Each level of a laptop charging cart has a row of ten mains sockets on a steel bulkhead, and this housing holds them and encloses their wiring. The sockets have 36 x 40 mm bodies, snap into a panel up to 1.3 mm thick with paint, and reach 33 mm behind its face. Their plugs are up to 48 mm wide. Three bare live, neutral and earth wires run through all ten, 29 mm behind the face. Uprights leave 508 mm between them. From the middle of the row, the bulkhead has M4 threads at 0 and ±228 mm along and ±38 mm up. An 8 mm sheathed lead enters at the left end through a bush that needs a 16 mm hole, centred 12 mm off the bulkhead. The left upright has a 22 mm notch there, which clears the bush's 19 mm head. Cable holes start 86 mm above the row's middle. No finger may reach the wiring, and the housing must be earthed. Yearly need: 6,000.

The housing is a hat section of 1 mm DC01 steel with folded ends, and the bulkhead serves as its back. Sockets at 50 mm pitch clear the 48 mm plugs. Ten of them fit a length of 506, with 1 mm free at each upright.

The face is 60 mm wide, leaving 9.8 mm of sheet above and below each 36.4 x 40.4 window. The depth is also 60, so 27 mm remains behind the sockets for the cores and the lead's bush. Walls meet at the corners with a gap of about 0.3 mm, and the ends stop 0.5 mm off the bulkhead, so no finger gets in.

Flanges of 15 mm carry six 5.5 mm holes for the M4 screws. An earth stud is pressed into the lower wall. Ten equal windows suit a turret punch. The flanges are folded before the walls, which takes a gooseneck punch. Powder coating comes last, with the earth stud's thread and a 10 mm circle of the wall around it masked on the inside, so that the earth lug meets bare metal.

CAD program (FreeCAD, mm):

```python
"""Strip housing. A hat section with closed ends and corners; z = 0 is its face.

The bulkhead lies at z = -60, and y points up it. BULKHEAD_Y and GRIP_Y are
depths in the cart; only the 12 mm between them counts here.
"""

import math

import FreeCAD as App
import Part
from FreeCAD import Vector

SHEET = 1
PLATE = 3
SETBACK = 2.5  # a flange ends this far short of a corner, as bend relief
CORNER = SHEET + 0.2  # at a closed corner both walls end this far short of it
FLANGE, BULKHEAD_Y = 15, 180
STUD = 4
PANEL_HOLE = 5.5
BAYS = 10
STRIP_LENGTH, STRIP_SIZE = 506, 60
STRIP_SCREWS = [(x, s * (STRIP_SIZE + FLANGE + 1) / 2) for x in (-228, 0, 228) for s in (-1, 1)]
SOCKET, SOCKET_X = (36, 40), [50 * (i - (BAYS - 1) / 2) for i in range(BAYS)]
GRIP_Y = 168
GRIP_HOLE = 16
PANEL_PLAY = 0.4
STRIP_EARTH = (-170, -42)


def rounded_box(size, length, h, bottom, radius):
    """A box centred on the z axis, its two top edges along y rounded."""
    box = Part.makeBox(size, length, h, Vector(-size / 2, -length / 2, bottom))
    edges = [
        e
        for e in box.Edges
        if e.BoundBox.YLength > length / 2 and e.CenterOfMass.z > bottom + h / 2
    ]
    return box.makeFillet(radius, edges)


def channel(size, length, h):
    """A sheet under z = 0 with two flanges folded down, its bends along y."""
    outside = rounded_box(size, length, h, -h, 2 * SHEET)
    inside = rounded_box(size - 2 * SHEET, length, h - SHEET, -h, SHEET)
    return outside.cut(inside)


def pan(w, d, h):
    """A sheet under z = 0 with four flanges folded down."""
    ends = channel(w, d - 2 * SETBACK, h)
    sides = channel(d, w - 2 * SETBACK, h).rotated(Vector(0, 0, 0), Vector(0, 0, 1), 90)
    return ends.fuse(sides)


def cutout(size):
    return size[0] + PANEL_PLAY, size[1] + PANEL_PLAY


y, back = STRIP_SIZE / 2, SHEET - STRIP_SIZE

# long walls with their mounting flanges
half = STRIP_LENGTH / 2 - CORNER
bend = Vector(-half, y + SHEET, back + SHEET)  # centre of the bend
diagonal = Vector(0, -math.sqrt(0.5), -math.sqrt(0.5))
p1 = Vector(-half, y + FLANGE, back - SHEET)
p2 = Vector(-half, y + SHEET, back - SHEET)
p3 = Vector(-half, y - SHEET, back + SHEET)
p4 = Vector(-half, y - SHEET, -SETBACK)
p5 = Vector(-half, y, -SETBACK)
p6 = Vector(-half, y, back + SHEET)
p7 = Vector(-half, y + SHEET, back)
p8 = Vector(-half, y + FLANGE, back)
profile = Part.Wire(
    [
        Part.LineSegment(p1, p2).toShape(),
        Part.Arc(p2, bend + diagonal * (2 * SHEET), p3).toShape(),
        Part.LineSegment(p3, p4).toShape(),
        Part.LineSegment(p4, p5).toShape(),
        Part.LineSegment(p5, p6).toShape(),
        Part.Arc(p6, bend + diagonal * SHEET, p7).toShape(),
        Part.LineSegment(p7, p8).toShape(),
        Part.LineSegment(p8, p1).toShape(),
    ]
)
side = Part.Face(profile).extrude(Vector(2 * half, 0, 0))

# end walls
end_height = STRIP_SIZE - SETBACK - 0.5
end_width = STRIP_SIZE - 2 * CORNER
ends = [
    Part.makeBox(SHEET, end_width, end_height, Vector(x, -end_width / 2, -SETBACK - end_height))
    for x in (-STRIP_LENGTH / 2, STRIP_LENGTH / 2 - SHEET)
]

part = pan(STRIP_LENGTH, STRIP_SIZE, 10).multiFuse(
    [side, side.mirror(Vector(0, 0, 0), Vector(0, 1, 0))] + ends
)
part = part.removeSplitter()

# sockets, screws, earth stud and grip
socket_x, socket_y = cutout(SOCKET)
sockets = [
    Part.makeBox(socket_x, socket_y, 2 * PLATE, Vector(at - socket_x / 2, -socket_y / 2, -PLATE))
    for at in SOCKET_X
]
screws = [
    Part.makeCylinder(PANEL_HOLE / 2, 2 * PLATE, Vector(sx, sy, back - PLATE))
    for sx, sy in STRIP_SCREWS
]
earth = Part.makeCylinder(
    STUD / 2,
    2 * PLATE,
    Vector(STRIP_EARTH[0], -y - PLATE, STRIP_EARTH[1]),
    Vector(0, 1, 0),
)
grip = Part.makeCylinder(
    GRIP_HOLE / 2,
    2 * PLATE,
    Vector(-STRIP_LENGTH / 2 - PLATE, 0, BULKHEAD_Y - GRIP_Y - STRIP_SIZE),
    Vector(1, 0, 0),
)

result = part.cut(sockets + screws + [earth, grip]).removeSplitter()
Part.show(result)
```
